Each rear wheel of a 60 kg trailer is stopped from 25 km/h by a cable caliper that grips this rotating piece with 17 Nm, in rain and road grit. It bolts to the hub's flat face with six M5 screws on a 44 mm circle, centres on a 34 mm shoulder, and must give the pads a track from 50 to 64 mm radius, in a caliper slot 2.6 mm wide with room out to 66 mm radius. An M8 Hall gear-tooth sensor, its tip 2 mm inboard of the disc at 39 mm radius, reads the wheel's speed, so magnetic steel and open gaps must pass it by turns. Two wheels a trailer make 400 a year, with one piece for both sides.

Wet grit calls for a hard, rust-resistant surface, so I take 420 stainless: laser-cut, hardened to about 40 HRC, then ground flat, because hardening warps thin sheet. At 1.8 mm it leaves 0.4 mm a side in the caliper.

Heat is small. Half the stopping energy is 720 J, and the track weighs about 62 g, so one stop warms it by some 25 K.

The disc is 128 mm across with a 14 mm track. Six curved arms, 7 mm wide, join the track to the centre and let it grow when hot. Each carries about 57 N over 22 mm, under 90 MPa even as a plain cantilever, so it doesn't matter that they lead on one wheel and trail on the other. Their corners have 2 mm radii. Hardened 420 is magnetic, so the arms also serve as the speed sensor's teeth and give six pulses a turn.

Thirty-six 4.5 mm holes in two staggered rows clear water and dirt from the pads. The bore is 34.3 mm and the screw holes 5.3 mm.

The part in CadQuery (millimetres):

```python
"""Brake disc."""

import math
import cadquery as cq

DISC_D = 128
DISC_T = 1.8
DISC_PCD = 44


def polar(radius, angle, centre=(0, 0)):
    return centre[0] + radius * math.cos(math.radians(angle)), centre[1] + radius * math.sin(math.radians(angle))


DISC_SCREWS = [polar(DISC_PCD / 2, 60 * k) for k in range(6)]

HUB_R = DISC_PCD / 2 + 6
RING_R = DISC_D / 2 - 14
ARM_W = 7

# centre line of the first curved arm
arm = cq.Edge.makeThreePointArc(*[cq.Vector(*polar(r, a)) for r, a in ((23, 0), (39, 24), (54, 38))])
arm_centre = arm.arcCenter()
arm_radius = arm.radius()


def arm_angle(radius, offset):
    """Angle at which the arm's centre line, offset outwards, crosses a radius of the disc."""
    d = math.hypot(arm_centre.x, arm_centre.y)
    q = arm_radius + offset
    turn = math.acos((radius**2 + d**2 - q**2) / (2 * radius * d))
    return math.degrees(math.atan2(arm_centre.y, arm_centre.x) - turn)


# window between two neighbouring arms: (start, end) angles at the hub, midway and at the ring
hub, middle, ring = [
    (arm_angle(r, -ARM_W / 2), 60 + arm_angle(r, ARM_W / 2)) for r in (HUB_R, 39, RING_R)
]
window = (
    cq.Workplane("XY")
    .moveTo(*polar(HUB_R, hub[0]))
    .threePointArc(polar(39, middle[0]), polar(RING_R, ring[0]))
    .threePointArc(polar(RING_R, sum(ring) / 2), polar(RING_R, ring[1]))
    .threePointArc(polar(39, middle[1]), polar(HUB_R, hub[1]))
    .threePointArc(polar(HUB_R, sum(hub) / 2), polar(HUB_R, hub[0]))
    .close()
    .extrude(DISC_T)
    .edges("|Z")
    .fillet(2)
)

disc = (
    cq.Workplane("XY")
    .circle(DISC_D / 2)
    .circle(17.15)
    .extrude(DISC_T)
)
for k in range(6):
    disc = disc.cut(window.rotate((0, 0, 0), (0, 0, 1), 60 * k))

disc = disc.cut(cq.Workplane("XY").pushPoints(DISC_SCREWS).circle(2.65).extrude(DISC_T))
for row, inset in enumerate((5, 9)):
    disc = disc.cut(
        cq.Workplane("XY").polarArray(DISC_D / 2 - inset, 10 * row, 360, 18).circle(2.25).extrude(DISC_T)
    )

result = disc
```
